Holder for an action camera on the nose of a filming quadcopter; 300 a year. Datum: the aircraft's centre on its top deck, x right as seen from the front, y to the rear.

- Camera: 59 wide, 41 high, 21 mm deep, 90 g, pointing forward and 10 degrees up. Its lens housing starts 2.7 mm right of its middle. The shutter button is on top, 15.7 mm left; the mode button is in front, 17.7 mm left and 10 mm above its base.
- It goes in and out by hand, without tools, and must stay in during bumps.
- Three M3 deck screws at (±14.3, -90.5) and (0, -25.5) hold the holder. Each has a steel sleeve, 4 mm outside and 2 mm long, to carry its pull.
- Duct lips rise 4.5 mm above the deck beyond x = ±20.1, under the camera's ends.
- A second camera looks out below the nose: keep the deck open within 9.3 mm of (0, -95.6).

Sideways entry needs no loose cap or strap, so the cradle is an open sleeve, 35.4 mm wide with 2.2 mm walls, on a 10 degree wedge. The wedge's heel is 3 mm high, which carries the camera's ends 1 mm over the duct lips.

The camera slides in from the right until its lens meets the end of a notch. A 1.1 mm swell in the front wall takes up the 0.4 mm of play and bends the wall 0.7 mm to grip.

A tongue cut from the back wall hooks 2.5 mm over the far end. It is 38.7 mm long and 9 x 2.2 mm at its root, so about 2 N frees it, at 2 x 38.7 / 7.3 = 11 MPa. A blade behind stops it at 3 mm.

It is printed in PETG on its side, so the layers run round the camera. The tongue then bends across its layers, which is why it needs the stop.

CAD program (CadQuery, mm):

```python
"""Cradle. It takes the two nose screws and the middle screw; x and y are the frame's. The camera slides in from +x."""

import cadquery as cq
from math import cos, radians, sin, tan

SPINE_HALF = 17.7
SPINE_END = 95.5
NOSE_NOTCH_W = 18.6
NOSE_NOTCH_Y = -86.3
POST_D = 5
END_POST_Y = 90.5
MIDDLE_POST_Y = 25.5
NOSE_POST_GAP = 0.3  # with POST_D, SIDE_T and CAMERA_W, the second camera's width, it puts the nose screws at x = ±14.3
SCREW_SLEEVE_L = 2
SCREW_SLEEVE_HOLE = 4.2
SIDE_T = 2
CRADLE_POCKET, CRADLE_WALL, CRADLE_TILT = (21.4, 41.4), 2.2, 10
CRADLE_HEEL_Y, CRADLE_HEEL_Z = -56.5, 3  # the camera's ends pass 1 mm over the ducts
CRADLE_BASE_T, CRADLE_TAPER_Y, CRADLE_TAIL_R = SCREW_SLEEVE_L, -34, 4.5
CRADLE_LENS, CRADLE_LENS_R, CRADLE_LENS_Z = (15, 28), 5, 28  # the lens comes to a stop in this notch
CRADLE_SHUTTER_D, CRADLE_MODE_D, CRADLE_MODE_Z = 13, 12, 12
CRADLE_WINDOW, CRADLE_WINDOW_Z, CRADLE_EDGE_R = (23, 22), 27.5, 1.5  # in the back wall
CRADLE_GRIP, CRADLE_GRIP_X = (18, 1.1, 5), -7  # a swell that bends the front wall 0.7 and grips the camera with 35 N
CATCH_ROOT, CATCH_X, CATCH_Z, CATCH_W, CATCH_SLIT = -9, 29.7, 8.5, 9, 0.8
CATCH_HOOK, CATCH_LAND, CATCH_RAMP, CATCH_BACKING = 2.5, 0.8, 30, 1
CATCH_TRAVEL, CATCH_STOP_T, CATCH_STOP_X = 3, 3.4, 32  # a stiff blade on a bridge behind it keeps it from being bent further
CAMERA_W = 19


def polar(r, angle, centre=(0, 0)):
    return (centre[0] + r * cos(radians(angle)), centre[1] + r * sin(radians(angle)))


SIDE_X = (CAMERA_W + SIDE_T) / 2
NOSE_POST_X = SIDE_X + (SIDE_T + POST_D) / 2 + NOSE_POST_GAP
NOSE_POSTS = [(s * NOSE_POST_X, -END_POST_Y) for s in (-1, 1)]
CRADLE_SCREWS = [*NOSE_POSTS, (0, -MIDDLE_POST_Y)]
CRADLE_HEEL = cq.Location((0, CRADLE_HEEL_Y, CRADLE_HEEL_Z), (1, 0, 0), -CRADLE_TILT)
CRADLE_DEEP, CRADLE_HIGH = (v + 2 * CRADLE_WALL for v in CRADLE_POCKET)


def at(place, x=0, y=0, z=0):
    return cq.Workplane(cq.Plane(place * cq.Location((x, y, z))))


def rounded(width, height, r):
    return cq.Sketch().rect(width, height).vertices().fillet(r)


heel, deep, high = CRADLE_HEEL, CRADLE_DEEP, CRADLE_HIGH
upright = heel * cq.Location((0, 0, 0), (1, 0, 0), 90)  # y runs up the back wall, z towards the front wall
toe = polar(deep, 180 - CRADLE_TILT, (CRADLE_HEEL_Y, CRADLE_HEEL_Z))

notch = cq.Workplane("XY").center(0, NOSE_NOTCH_Y - NOSE_NOTCH_W / 2).circle(NOSE_NOTCH_W / 2).extrude(CRADLE_BASE_T)
screws = cq.Workplane("XY").pushPoints(CRADLE_SCREWS).circle(SCREW_SLEEVE_HOLE / 2).extrude(CRADLE_BASE_T)
base = (
    cq.Workplane("XY")
    .polyline([(-SPINE_HALF, -SPINE_END), (SPINE_HALF, -SPINE_END), (SPINE_HALF, CRADLE_TAPER_Y), (CRADLE_TAIL_R, CRADLE_TAIL_R - MIDDLE_POST_Y),
               (-CRADLE_TAIL_R, CRADLE_TAIL_R - MIDDLE_POST_Y), (-SPINE_HALF, CRADLE_TAPER_Y)])
    .close()
    .extrude(CRADLE_BASE_T)
    .cut(notch)
    .edges("|Z")
    .fillet(2)
    .cut(screws)
)

wedge = (
    cq.Workplane("YZ")
    .polyline([(CRADLE_HEEL_Y, 0), (CRADLE_HEEL_Y, CRADLE_HEEL_Z), toe, (toe[0], 0)])
    .close()
    .extrude(SPINE_HALF, both=True)
)
pocket = at(heel, 0, -deep / 2, high / 2).box(2 * SPINE_HALF, *CRADLE_POCKET).edges("|X").fillet(1)
case = at(heel, 0, -deep / 2, high / 2).box(2 * SPINE_HALF, deep, high).edges(">Z").fillet(CRADLE_EDGE_R).cut(pocket)
cradle = base.union(wedge).union(case)

stop, pillar, foot, gate = CATCH_BACKING + CATCH_TRAVEL, CRADLE_WINDOW[0] / 2, CRADLE_BASE_T - CRADLE_HEEL_Z, CATCH_W + 2 * CATCH_SLIT
bridge = at(heel, pillar, 0, foot).box(
    SPINE_HALF - pillar, stop + CATCH_STOP_T, CATCH_Z + gate / 2 + CRADLE_WALL - foot, centered=False
)
opening = at(heel, pillar, 0, CATCH_Z).box(SPINE_HALF, stop, gate, centered=(False, False, True))
blade = at(heel, pillar, stop, CATCH_Z).box(CATCH_STOP_X - pillar, CATCH_STOP_T, CATCH_W, centered=(False, False, True))
cradle = cradle.union(bridge).cut(opening).union(blade)

window = at(upright, 0, CRADLE_WINDOW_Z).placeSketch(rounded(*CRADLE_WINDOW, CRADLE_EDGE_R)).extrude(CRADLE_WALL)
slits = (
    at(upright, SPINE_HALF, CATCH_Z)
    .rarray(1, CATCH_W + CATCH_SLIT, 1, 2)
    .slot2D(2 * (SPINE_HALF - CATCH_ROOT), CATCH_SLIT)
    .extrude(CRADLE_WALL)
)
cradle = cradle.cut(window).cut(slits)

hook, tip = -CRADLE_WALL - CATCH_HOOK, CATCH_X + CATCH_LAND + CATCH_HOOK / tan(radians(CATCH_RAMP))
catch = (
    at(heel, 0, 0, CATCH_Z)
    .polyline([(SPINE_HALF, 0), (SPINE_HALF, -CRADLE_WALL), (CATCH_X, -CRADLE_WALL), (CATCH_X, hook), (CATCH_X + CATCH_LAND, hook), (tip, -CRADLE_WALL),
               (tip, CATCH_BACKING), (SPINE_HALF + 4 * CATCH_BACKING, CATCH_BACKING)])
    .close()
    .extrude(CATCH_W / 2, both=True)
)
length, rise, width = CRADLE_GRIP
grip = (
    at(heel, CRADLE_GRIP_X, CRADLE_WALL - deep, high / 2)
    .moveTo(-length / 2, 0)
    .threePointArc((0, rise), (length / 2, 0))
    .close()
    .extrude(width / 2, both=True)
)
cradle = cradle.union(catch).union(grip)

lens = (
    at(upright, SPINE_HALF, CRADLE_LENS_Z, deep)
    .placeSketch(rounded(2 * CRADLE_LENS[0], CRADLE_LENS[1], CRADLE_LENS_R))
    .extrude(1.5 * CRADLE_WALL, both=True)
)
mode = at(upright, -SPINE_HALF, CRADLE_MODE_Z, deep).circle(CRADLE_MODE_D / 2).extrude(1.5 * CRADLE_WALL, both=True)
shutter = at(heel, 2 - SPINE_HALF, -deep / 2, high).cylinder(3 * CRADLE_WALL, CRADLE_SHUTTER_D / 2)
cradle = cradle.cut(lens).cut(mode).cut(shutter)

result = cradle
```
